When an exoskeleton's knee straightens, the thigh's toe lands on the floor of the shank's fork. This piece goes between them, to soften the landing and hold the straight knee. Positions are from the knee pin.

- The fork's floor lies 45 mm below the pin, between cheeks 21.2 mm apart, and reaches 41 mm forward.
- The toe's flat face is 20 mm wide, from 14 to 33 mm ahead of the pin. With the knee straight it stands 42 mm below the pin.
- From 6 mm behind the pin rearward, the floor must stay bare for the deep-squat stop.
- In standing on one leg, the load presses the joint shut with 12 N m; with all the weight on the front of that foot, it is 112 N m. In walking, the toe lands at every step.
- Dust, and some oil.
- 60 a year.

The straight knee leaves 45 − 42 = 3 mm between toe and floor, so the pad is 3 mm thick. Any other thickness would change the angle at which the leg stands.

The toe's middle is 23.5 mm ahead of the pin, so 12 N m press with 510 N and 112 N m with 4.8 kN. On its 19 × 20 mm face that is about 1.3 and 12.5 MPa. Solid rubber this thin, held between two flat faces, can't squeeze out far, but 12.5 MPa is a lot for it: its wear and lasting set under the higher load are to be tested. NBR also stands oil.

The pad is 20 mm wide, which leaves 0.6 mm to each cheek. It runs from 2 to 38 mm ahead of the pin: beyond the toe's face at both ends, so the toe never lands on an edge, and 8 mm short of the squat stop. Corners of 2 mm are less likely to peel, as the pad is only glued. It is laser-cut from sheet.

The model, in FreeCAD:

```python
"""Knee pad. The origin lies on the fork's floor, 45 mm below the knee pin; y runs backward and z up."""

import FreeCAD as App
import Part
from FreeCAD import Vector

TONGUE = 20
KNEE_PAD = 3


def oblong(x0, y0, x1, y1, r, thickness):
    block = Part.makeBox(x1 - x0, y1 - y0, thickness, Vector(x0, y0, 0))
    upright = [e for e in block.Edges if abs(e.BoundBox.ZLength - thickness) < 1e-3]
    return block.makeFillet(r, upright)


result = oblong(-TONGUE / 2, -38, TONGUE / 2, -2, 2, KNEE_PAD)
Part.show(result)
```
